On a hand-operated vacuum valve, this part squeezes the soft packing round the stem and is tightened again from the front as the packing wears. Depths are from the end of the valve's neck, which has an M14x1 outside thread. A loose gland ring, 9.9 mm across, stands 2 mm proud of the neck when new and is pushed in by up to 500 N. The 5.96 mm stem comes out through its middle. The knob's underside is 7 mm above the neck's end with the valve shut, and a panel nut lies 12.3 mm below it. Two valves per oven make 600 a year. Room air, barely warm.

A cap nut does the job: it screws onto the neck, and its inside face pushes the gland ring. Turned from 18 mm hexagon bar, it has its spanner flats already. Brass C360 cuts freely and runs well on the valve's thread.

The cap is 2.5 mm thick and ends 2.5 mm under the knob. At 500 N the shear round the ring is 500 / (π x 9.9 x 2.5) = 6 MPa. A 6.2 mm hole clears the stem, which should touch only the packing and its rings.

The skirt is 9 mm deep. With new packing it has 7 mm of thread on the neck, and the 2 mm beyond the neck's end is the reserve for retightening. There the thread gives way to a 14.3 mm relief, so the tap can run out and the neck can enter fully. Even then, 3.3 mm remains above the panel nut.

The part in FreeCAD (millimetres):

```python
"""Packing nut. Origin: the inside face that bears on the gland ring."""

import math

import FreeCAD as App
import Part
from FreeCAD import Vector

BREAK = 0.3  # chamfer on the mouth of the thread
NECK_D = 14
NUT_HEX, NUT_DEEP, NUT_CAP, NUT_BORE, NUT_RELIEF = 18, 9, 2.5, 6.2, (14.3, 2)  # packing nut


def profile(*corners):
    """Half the section of a round piece, as (r, z)."""
    points = [Vector(r, 0, z) for r, z in corners]
    return Part.Face(Part.makePolygon(points + points[:1]))


def hexagon(flats, z0, z1):
    """Hexagon bar with both ends chamfered."""
    r = flats / 2 - 0.15
    corner = flats / 2 / math.cos(math.radians(30))
    points = [
        Vector(corner * math.cos(math.radians(a)), corner * math.sin(math.radians(a)), z0)
        for a in range(0, 360, 60)
    ]
    bar = Part.Face(Part.makePolygon(points + points[:1])).extrude(Vector(0, 0, z1 - z0))
    turned = profile(
        (0, z0), (r, z0), (1.2 * r, z0 + 0.1 * r), (1.2 * r, z1 - 0.1 * r), (r, z1), (0, z1)
    ).revolve(Vector(0, 0, 0), Vector(0, 0, 1), 360)
    return bar.common(turned)


nut = hexagon(NUT_HEX, -NUT_DEEP, NUT_CAP)
bottom = Vector(0, 0, -NUT_DEEP)
nut = nut.cut(Part.makeCylinder(NECK_D / 2, NUT_DEEP, bottom))  # M14x1
nut = nut.cut(Part.makeCylinder(NUT_RELIEF[0] / 2, NUT_RELIEF[1], Vector(0, 0, -NUT_RELIEF[1])))
nut = nut.cut(Part.makeCone(NECK_D / 2 + BREAK, NECK_D / 2, BREAK, bottom))
nut = nut.cut(Part.makeCylinder(NUT_BORE / 2, NUT_DEEP + NUT_CAP + 1, bottom))

result = nut.removeSplitter()
Part.show(result)
```
